Where a 9 mm floating cable leaves the top of a pool cleaner, something must close the hole round it and keep the panel's edge from chafing it. The hole is 26 mm across, because the cable's 25 mm plug is passed through first, in a 2 mm floor at the bottom of a well 33.7 mm wide; the part goes in after that, from above, with the cable already in place. The cable is clamped further in, so no pull arrives here, but it slides and bends in all directions in sun and chlorinated water. 60,000 a year.

The plug is already through when this part is fitted, so the grommet is slit down one side, opened, and laid round the cable. EPDM stands sun and chlorine and is soft enough to be pushed home by hand.

A 26 mm neck, as long as the floor is thick, sits between a 31 mm flange above and a 28 mm lip below. The lip is a hollow ring with a sloping lead, so it folds inward through the hole and springs out beneath.

The bore is 9.4 mm: the cable slides, since its pull is taken elsewhere. Above the flange a soft nose rises to 8 mm, and its bore flares over the top 4 mm, so the cable bends round a slope and not over an edge.

It is pressed in a mould parted under the flange, and the lip strips out.

The model, in CadQuery:

```python
"""Cable grommet. Its Z counts from the floor of the top panel's well. It is slit, to go round the cable, which slides through it."""

import cadquery as cq

ENTRY_WALL = 2
GROMMET_HOLE, GROMMET_D, GROMMET_LIP, GROMMET_H = 26, 31, 28, 8  # the plug passes through the grommet's hole
CABLE_D = 9

r, neck, low = CABLE_D / 2 + 0.2, GROMMET_HOLE / 2, -ENTRY_WALL
grommet = (
    cq.Workplane("XZ")
    .polyline([(r, low), (neck - 2.5, low), (neck - 2.5, low - 2.5), (neck - 0.8, low - 2.5), (GROMMET_LIP / 2, low - 0.6), (GROMMET_LIP / 2, low), (neck, low), (neck, 0),
               (GROMMET_D / 2, 0), (GROMMET_D / 2, 1.8), (r + 4, 2.2), (r + 3.5, GROMMET_H), (r + 2, GROMMET_H), (r, GROMMET_H - 4)])
    .close()
    .revolve(360, (0, 0, 0), (0, 1, 0))
)
slit = cq.Workplane("XY").box(GROMMET_D, 1, 2 * GROMMET_H).translate((-GROMMET_D / 2, 0, 0))

result = grommet.cut(slit)
```
